- Two of these, side by side, are the only spring in a yacht's boom strut. They are straight when free and bow under end load.
- Clamps at both ends hold each rod for 73 mm, with 1,006 mm free between them. The two rods' centres are 38 mm apart, and 8 mm screws pass midway between them.
- The strut's end pivots lie 140 and 174 mm beyond the free length, 27.5 and 21 mm to one side of the rods' centres.
- Together the rods must push with 1.8 to 2.5 kN while the pivots close by 50 to 110 mm from 1,320 mm.
- The rods' middle then stands up to 0.23 m off the line of thrust.
- Sun, salt water, many cycles.
- 3,000 a year.

A bowed rod needs high strength and low stiffness. Pultruded glass fibre has a modulus of 50 GPa and is bought to 1,200 MPa in bending, with every fibre running lengthwise.

The diameter is 17 mm. Two such rods have an Euler load of 2.32 kN over 1,320 mm, and I estimate 1.99 kN at 50 mm of closing and 2.18 kN at 110 mm. Thrust goes with the fourth power of diameter: 16 mm would give about 1.6 kN at 50 mm, too little, and 18 mm about 2.7 kN at 110 mm, too much. The stress at 110 mm is 1,090 N × 230 mm / 482 mm³ = 520 MPa. Fatigue life is still to be tested.

The length is 1,006 + 2 × 73 = 1,152 mm. The rod is plain and round, since a hole or notch would cut fibres. It is cut straight and sealed with black polyurethane, end faces included but clamp seats masked, against sun and water. Its shape here is the loaded one, bowed by 34 degrees between straight clamped ends.

CAD program (CadQuery, mm):

```python
"""Rod. Straight when free; it sits bowed between its two clamped ends."""

from math import radians
import cadquery as cq

PIN_TO_PIN = 1320
BOW = 34
ROD_D = 17
PLATE_L = 84
STOP_L = 11
GRIP = PLATE_L - STOP_L
FORK_REACH = 140
FINGER_REACH = 174
ROD_FREE = PIN_TO_PIN - FORK_REACH - FINGER_REACH
BOW_R = ROD_FREE / radians(BOW)


def along_rod(angle):
    """A step along the bowed rod toward -X, by so many degrees of its bend."""
    return (
        cq.Location((0, 0, -BOW_R))
        * cq.Location((0, 0, 0), (0, 1, 0), -angle)
        * cq.Location((0, 0, BOW_R))
    )


bow_end = along_rod(-BOW / 2)
rod_end = bow_end * cq.Location((GRIP, 0, 0), (0, 1, 0), 90)
bow_x, _, bow_z = bow_end.toTuple()[0]
end_x, _, end_z = rod_end.toTuple()[0]

path = (
    cq.Workplane("XZ")
    .moveTo(end_x, end_z)
    .lineTo(bow_x, bow_z)
    .threePointArc((0, 0), (-bow_x, bow_z))
    .lineTo(-end_x, end_z)
)

rod = cq.Workplane(cq.Plane(rod_end)).circle(ROD_D / 2).sweep(path)

result = rod
```
